Left wall for a control box on a battery cart. The box is a folded sheet steel body, 300 mm high and 243 mm deep outside, in 2 mm sheet with 2 mm inside bends. Its top is a sheet of its own, welded onto the back's upper edge in a sharp corner. The wall fits inside this body and is welded to it. At the front, top and bottom have lips 28 mm deep that face the door; a foam gasket seals on them and must find a level seat down the side too.

Depth is measured from the box's back, height from its middle. The wall carries:

- a main switch, 32 mm thread, at depth 195, height -80;
- a pendant socket, 22 mm thread, at 195, -15;
- a plug connector inside, held by two M6 screws from outside, at 219, 45 ± 24.

The fittings are worked by hand, in dusty halls. The box is coated after welding. Sixty a year.

The wall is a flat blank of 2 mm DC01, like the body, so the seams join equal sheets and the fittings get a normal panel thickness. At sixty a year it is laser cut with all its holes, and needs no bend.

It stands between the body's inner faces, which leave a space 296 mm high, and from 2 to 241 mm deep. A wall of just that size would have no play there, and a folded body that comes out a few tenths small wouldn't let it in. So each edge that meets the body is set back by 0.3 mm: the wall is 295.4 mm high, and runs from 2.3 to 240.7 mm deep. The seams close the gap. Its corners are rounded by 2 mm to sit in the bends. The upper back corner has no bend, and the seam must fill the opening of about 1.3 mm that the rounding and the play leave there.

The gasket asks for one more detail. The lips are 2 mm thick, and a plain wall would end behind them and leave a step. So a tongue, 243 mm long, runs 2.3 mm further forward between the two lips, with 0.5 mm of gap at each end. The seam must fill both gaps and be ground flush, or dust gets in under the gasket. The wall's edge then lies level with the lips.

The holes are 32.3 and 22.3 mm for the threaded fittings and 6.6 mm for the M6 screws. Powder coat goes on with the welded box, over the seams as well.

The model, in CadQuery:

```python
"""Switch side."""

import cadquery as cq

BOX_H = 300
BOX_DEEP = 243
BOX_T = 2
BOX_R = 2
BOX_LIP = 28
SIDE_PLAY = 0.3  # at each edge that meets the folded body
PANEL_HOLE = 22.3
LARGE_HOLE = 32.3
MAIN_SWITCH_AT, PENDANT_AT = (195, -80), (195, -15)  # in the left side
DOOR_PLUG_AT = (219, 45)
DOOR_SOCKET_SCREW = 24
CLEAR = {5: 5.5, 6: 6.6, 8: 9, 10: 11, 12: 13.5, 16: 17.5, 20: 22}


def box_side(*holes):
    half, back, front = BOX_H / 2 - BOX_T - SIDE_PLAY, BOX_T + SIDE_PLAY, BOX_DEEP - BOX_T - SIDE_PLAY
    tab = cq.Workplane("XY", origin=(BOX_DEEP - BOX_T, 0, 0)).rect(2 * BOX_T, BOX_H - 2 * BOX_LIP - 1).extrude(BOX_T)
    side = (
        cq.Workplane("XY", origin=(back, 0, 0))
        .box(front - back, 2 * half, BOX_T, centered=(False, True, False))
        .edges("|Z")
        .fillet(BOX_R)
        .union(tab)
    )
    for place, d in holes:
        side = side.faces(">Z").workplane(origin=(0, 0, 0)).pushPoints([place]).hole(d)
    return side


result = box_side(
    (MAIN_SWITCH_AT, LARGE_HOLE),
    (PENDANT_AT, PANEL_HOLE),
    *[((DOOR_PLUG_AT[0], DOOR_PLUG_AT[1] + side * DOOR_SOCKET_SCREW), CLEAR[6]) for side in (-1, 1)],
)
```
